Each motor of a palm-sized quadcopter is held in the end of a frame arm. This part joins the two and softens the vibration that reaches a gyroscope on the same frame.

- Arm: a 9.0 mm hole in a plate 1.6 mm thick, inside a ring 13.2 mm across.
- Motor: a smooth steel can, 7.0 mm in diameter and 16 mm long, pushed in from above. It ends 3.4 mm below the plate.
- Above the plate, leg tabs stand 7.1 mm from the motor's axis. Below it, the leg's sides stand 5.7 mm from the axis for the first 1.6 mm, then slope in to 4.5 mm at a seat 3.4 mm below the plate, where the motor's end stops.
- The motor must not turn under 1.2 mN m, nor come out when a propeller is pulled off with 10 N.
- Assembly and motor changes are by hand, without adhesive or fasteners.
- 20,000 are needed a year, for dry rooms.

Isolation and grip without fasteners both point to rubber. I use nitrile, pressed in a mould whose middle plate splits to release the groove.

The part is a ring with a groove round it. Its bore is 6.7 mm for the 7.0 mm can, and its waist is 9.3 mm for the 9.0 mm hole. The wall between is squeezed from 1.3 to 1.0 mm, or 23%. With rubber of about 2.5 MPa, the 35 mm² of can inside the plate sees some 20 N, and friction at 0.6 gives 12 N. The bore above and below adds more. The groove is 1.3 mm wide, so it also clamps the 1.6 mm plate.

The crown is 13 mm across and 3.1 mm high, to steady the can against tilting. The foot is only 11.2 mm across, which clears the leg by 0.1 mm before the can spreads it. Its 1.6 mm rounding leaves an 8 mm end face that enters the hole and leads the rest through. Small chamfers guide the can into the bore.

CAD program (build123d, mm):

```python
"""Grommet. The middle of the groove is z = 0."""

from build123d import *

BOARD_T = 1.6  # four copper layers
RING_HOLE = 9
GROMMET_D, GROMMET_H, GROMMET_CROWN_R, GROMMET_LIP_R = 13, 3.1, 2.1, 0.7
GROMMET_TIGHT = 0.3  # on the can, in the ring and across the board; the wall inside the ring is squeezed 23%
GROMMET_GROOVE, GROMMET_WAIST = BOARD_T - GROMMET_TIGHT, RING_HOLE + GROMMET_TIGHT
GROMMET_FOOT_D, GROMMET_FOOT_H, GROMMET_FOOT_R, GROMMET_LEAD_IN = 11.2, 2.5, 1.6, 0.3
CAN_D = 7

bore, lip = (CAN_D - GROMMET_TIGHT) / 2, GROMMET_GROOVE / 2
top, bottom = lip + GROMMET_H, -lip - GROMMET_FOOT_H
with BuildPart() as grommet:
    with BuildSketch(Plane.XZ) as section:
        Polygon((bore, bottom), (GROMMET_FOOT_D / 2, bottom), (GROMMET_FOOT_D / 2, -lip), (GROMMET_WAIST / 2, -lip), (GROMMET_WAIST / 2, lip),
                (GROMMET_D / 2, lip), (GROMMET_D / 2, top), (bore, top), align=None)
        for corner, r in (((GROMMET_D / 2, top), GROMMET_CROWN_R), ((GROMMET_D / 2, lip), GROMMET_LIP_R), ((GROMMET_FOOT_D / 2, bottom), GROMMET_FOOT_R)):
            fillet(section.vertices().sort_by_distance(corner)[0], r)
        chamfer(section.vertices().group_by(Axis.X)[0], GROMMET_LEAD_IN)
    revolve(axis=Axis.Z)

result = grommet.part
```
